- Joins a robot's shoulder gear to its upper arm.
- Datum: shoulder axis, z = 0 on the output bearing's seat, z outward, x toward the arm.
- Bearing inner ring: bore 70, 15 high, eight M6 threads on 84.
- Gear cup: face at z = -1.4, pilot 32, eight M10 screws on 50. An 18 mm cable tube is fixed in the middle.
- A lip seal rubs at z = 16, up to 145 diameter.
- Arm flange: upright face at x = 90, centred on y = -19, z = 62; spigot 70 x 3.5, eight M6 on 85 from 22.5°. Its cables enter there.
- End cover at z = 108: spigot 114, eight M4 on 123.
- When stowed, the wrist lies close: a 104 mm cylinder about x = 84, y = -121, up to z = 37, where its edge has an 8 mm chamfer.
- Moment about the axis: 342 N m.
- Outdoors; 30 a year.

One block does the work of hub, housing and arm bracket, so no joint lies between bearing and arm. It is milled from 6061 and anodised.

A 70 mm hub passes through the bearing to the gear cup, with eight M10 threads for it. A disc of 146 mm gives the seal its running face. Above it stands a 134 mm drum with 10 mm walls, hollow from the cover's end down to z = 26. This hollow gives access to the bearing's screws and room for the wires, which leave through a 50 mm hole in the arm's pad.

The pad is 96 mm wide. It leaves the drum at a tangent on one side, and blends into it with an 11 mm fillet on the other. At its face the moment is about 312 N m, so the worst M6 screw sees 4 x 312 / (8 x 0.085) = 1.8 kN.

The stowed wrist would pass the pad's edge by only 2 mm. A relief up to z = 40 opens this to 10 mm sideways, and leaves 9 mm between the wrist's chamfer and the pad's edge above the relief.

CAD program (CadQuery, mm):

```python
"""Shoulder knuckle."""

import cadquery as cq

PITCH = {4: 0.7, 6: 1, 10: 1.5}
CLEAR = {6: 6.6}  # ISO 273 clearance holes
SLIP = 0.04  # clearance of a pilot
LEAD_IN = 0.5
SHOULDER = (36, 353, 558)
UPPER_X = 98
BEARING_W = 15
DRUM_WALL = 10
RING_BORE, RING_OD, RING_RACE, RING_INNER = 70, 140, 104, 84
CUP, REACH, PILOT = 45.6, 47, 32
BOSS_PCD, BOSS_M = 50, 10
TUBE = 18
DRUM = 134
TUBE_D = 70
TUBE_OFFSET = 19
LINK_PCD = 85
KNUCKLE_PAD = 90
KNUCKLE_TOP = 108
KNUCKLE_RELIEF = 40


def above(z):
    """A workplane whose z points up, out of the metal."""
    return cq.Workplane("XY", origin=(0, 0, z))


def below(z):
    """A workplane whose z points down, out of the metal."""
    return cq.Workplane(cq.Plane((0, 0, z), (1, 0, 0), (0, 0, -1)))


def drilled(body, places, d, depth):
    return body.cut(places.circle(d / 2).extrude(-depth))


def bored(body, face, d, depth):
    """A seat with its lead-in."""
    lead_in = cq.Solid.makeCone(d / 2 + LEAD_IN, d / 2, LEAD_IN, face.plane.origin, face.plane.zDir * -1)
    return drilled(body, face, d, depth).cut(cq.Workplane(obj=lead_in))


def tapped(body, places, m, depth):
    """A blind thread, with the tap drill three pitches deeper."""
    body = drilled(body, places, m, depth)
    return drilled(body, places, m - PITCH[m], depth + 3 * PITCH[m])


def padded_drum(d, pad, width, offset, z0, z1):
    """A drum with a flat pad for a link, blended into it."""
    outline = (
        cq.Sketch()
        .circle(d / 2)
        .push([(pad / 2, offset)])
        .rect(pad, width)
        .reset()
        .clean()
        .vertices(cq.selectors.BoxSelector((1, -d, -1), (pad - 1, d, 1)))
        .fillet(11)
        .reset()
    )
    return above(z0).placeSketch(outline).extrude(z1 - z0)


KNUCKLE_FACE = cq.Plane((KNUCKLE_PAD, -TUBE_OFFSET, UPPER_X - SHOULDER[0]), (0, 1, 0), (1, 0, 0))

pad_width = DRUM - 2 * TUBE_OFFSET
knuckle = padded_drum(RING_OD + 6, KNUCKLE_PAD, pad_width, -TUBE_OFFSET, BEARING_W + 1, BEARING_W + 5)
knuckle = knuckle.union(padded_drum(DRUM, KNUCKLE_PAD, pad_width, -TUBE_OFFSET, BEARING_W + 1, KNUCKLE_TOP))

# room for the stowed wrist's cap
relief = (
    cq.Workplane("XY", origin=(KNUCKLE_PAD, -79, BEARING_W))
    .rect(94, 40)
    .extrude(KNUCKLE_RELIEF - BEARING_W)
    .edges("|Z")
    .fillet(11)
)
knuckle = knuckle.cut(relief)

# the hub that passes through the output bearing and carries the flexspline and the cable tube
d, end, pilot = RING_BORE - SLIP, CUP - REACH, PILOT - SLIP
hub = (
    cq.Workplane("XZ")
    .polyline([
        (0, end - 4),
        (pilot / 2 - 0.5, end - 4),
        (pilot / 2, end - 4 + LEAD_IN),
        (pilot / 2, end),
        (d / 2 - 0.5, end),
        (d / 2, end + LEAD_IN),
        (d / 2, BEARING_W),
        (RING_RACE / 2 - 4, BEARING_W),
        (RING_RACE / 2 - 4, BEARING_W + 1),
        (0, BEARING_W + 1),
    ])
    .close()
    .revolve(360, (0, 0, 0), (0, 1, 0))
)
knuckle = knuckle.union(hub)
knuckle = tapped(knuckle, below(end).polarArray(BOSS_PCD / 2, 22.5, 360, 8), BOSS_M, 2 * BOSS_M - 1)
knuckle = bored(knuckle, below(end - 4), TUBE, 10 - (end - 4))  # the tube is bonded in; a bush in the gear's input shaft centres it while the bond cures
knuckle = drilled(knuckle, below(10), TUBE - 2, 25)

knuckle = bored(knuckle, above(KNUCKLE_TOP), DRUM - 2 * DRUM_WALL, KNUCKLE_TOP - 26)
knuckle = drilled(knuckle, above(26).polarArray(RING_INNER / 2, 0, 360, 8), CLEAR[6], 26 - BEARING_W)
knuckle = tapped(knuckle, above(KNUCKLE_TOP).polarArray((DRUM - 11) / 2, 22.5, 360, 8), 4, 9)

# link pad
knuckle = bored(knuckle, cq.Workplane(KNUCKLE_FACE), TUBE_D, 4)
knuckle = tapped(knuckle, cq.Workplane(KNUCKLE_FACE).polarArray(LINK_PCD / 2, 22.5, 360, 8), 6, 12)
knuckle = drilled(knuckle, cq.Workplane(KNUCKLE_FACE), 50, 58)

result = knuckle
```
